- Job: carry two suction cups under a robot gripper and let the user set their spacing.
- Datum: wrist axis; y along the row of cups, mm.
- Each cup's centre must move from 55 to 105 along y, one on each side, and stop at both ends.
- Cup clamp: a 15.5 sleeve reaches 5 into the plate from above, a 28 toothed washer bears on top and a 24 hexagon underneath. It squeezes with 3 kN and takes 5.5 to 6.5 of thickness.
- Load: 125 N down on each cup.
- Gripper body above: a round nose of radius 37.5 toward +x, and behind it straight sides at y = ±37.5 to a flat rear at x = −37.75. Three M4 countersunk screws come from below at (9, ±23) and (−30, −7.5); 3 mm dowels at (−14, 24) and (−6, −30).
- Four M6 wrist bolts pass through on a 50 circle at 45°, and a 6 pin at (25, 0).
- Indoor use; 1,000 a year.

A flat outline with two slots suits laser cutting, so the plate is 6 mm aluminium 6061-T6. The top edges are then rounded by 1 mm and the small holes drilled. Left as cut, the lower edges would be sharp, and the user's hands reach under the arms to set the cups. So the lower outer edge is rounded by 1 mm too, and the slots' lower edges are broken by 0.3 mm.

The slots are 16 mm wide, which gives the 15.5 mm sleeve 0.25 mm of play a side. Their round ends are the stops.

The arms are 36 mm wide, so the 28 mm washer lies fully on them and bears on about 5 mm each side of the slot. The weakest section is at the slot's inner end, where 20 mm of width is left. With the cup right out, 125 N × 50 mm = 6,250 N mm gives about 54 MPa, far below the alloy's yield.

The arms run into a hub of radius 37.5 mm with R50 blends. The hub carries the bolt circle, and countersinks of 9.2 mm keep the M4 heads out of the way below. The wrist pin's hole is 6.2 mm: at 6 mm it would leave a 6 mm pin no play, though the two dowels already locate the plate.

CAD program (CadQuery, mm):

```python
"""Slotted plate."""

import cadquery as cq
from math import cos, radians, sin


def polar(r, angle):
    return r * cos(radians(angle)), r * sin(radians(angle))


PLATE_T = 6
BODY_R = 37.5
LEAD = 0.3  # lead-in at the mouths of holes
WRIST_R = 25
WRIST_HOLE = 6.4
WRIST_PIN_HOLE = 6.2  # clears the 6 mm pin: the dowels locate this plate
WRIST_BOLTS = [polar(WRIST_R, 45 + 90 * k) for k in range(4)]
WRIST_PIN = (WRIST_R, 0)
STACK_SCREWS = [(9, 23), (9, -23), (-30, -7.5)]  # from below, through plate and module into the flange plate
STACK_HOLE = 4.5
STACK_SINK_D = 9.2
PLATE_DOWELS = [(-14, 24), (-6, -30)]  # locate this plate on the gripper body above
DOWEL_SLIP = 3.05
SLIDE_IN, SLIDE_OUT, SLOT_W, ARM_W, ARM_BLEND, PLATE_EDGE = 55, 105, 16, 36, 50, 1
SLOT_BREAK = 0.3  # the slots' lower edges are only broken: the cup clamp's hexagon bears beside them

TOP = cq.Workplane("XY", origin=(0, 0, PLATE_T))
UNDERSIDE = cq.Workplane(cq.Plane(origin=(0, 0, 0), xDir=(1, 0, 0), normal=(0, 0, -1)))


def slot_edges(body, side):
    wires = body.faces(side).val().innerWires()
    return body.newObject([e for wire in wires for e in wire.Edges()])


arms = cq.Workplane("XY").slot2D(2 * SLIDE_OUT + ARM_W, ARM_W, 90).extrude(PLATE_T)
plate = (
    cq.Workplane("XY")
    .circle(BODY_R)
    .extrude(PLATE_T)
    .union(arms)
    .edges("|Z")
    .filter(lambda e: abs(abs(e.Center().x) - ARM_W / 2) < 0.01 and abs(e.Center().y) < BODY_R)
    .fillet(ARM_BLEND)
)
# also underneath, where the user's hands reach
plate = plate.faces("|Z").edges().fillet(PLATE_EDGE)

plate = (
    plate.copyWorkplane(cq.Workplane("XY"))
    .rarray(1, SLIDE_IN + SLIDE_OUT, 1, 2)
    .slot2D(SLIDE_OUT - SLIDE_IN + SLOT_W, SLOT_W, 90)
    .cutThruAll()
)
plate = slot_edges(plate, ">Z").fillet(PLATE_EDGE)
plate = slot_edges(plate, "<Z").chamfer(SLOT_BREAK)

plate = plate.copyWorkplane(TOP).pushPoints(WRIST_BOLTS).hole(WRIST_HOLE)
plate = plate.copyWorkplane(TOP).pushPoints([WRIST_PIN]).hole(WRIST_PIN_HOLE)
plate = plate.copyWorkplane(TOP).pushPoints(PLATE_DOWELS).cskHole(DOWEL_SLIP, DOWEL_SLIP + 2 * LEAD, 90)
plate = (
    plate.copyWorkplane(UNDERSIDE)
    .pushPoints([(x, -y) for x, y in STACK_SCREWS])  # y is flipped seen from below
    .cskHole(STACK_HOLE, STACK_SINK_D, 90)
)

result = plate
```
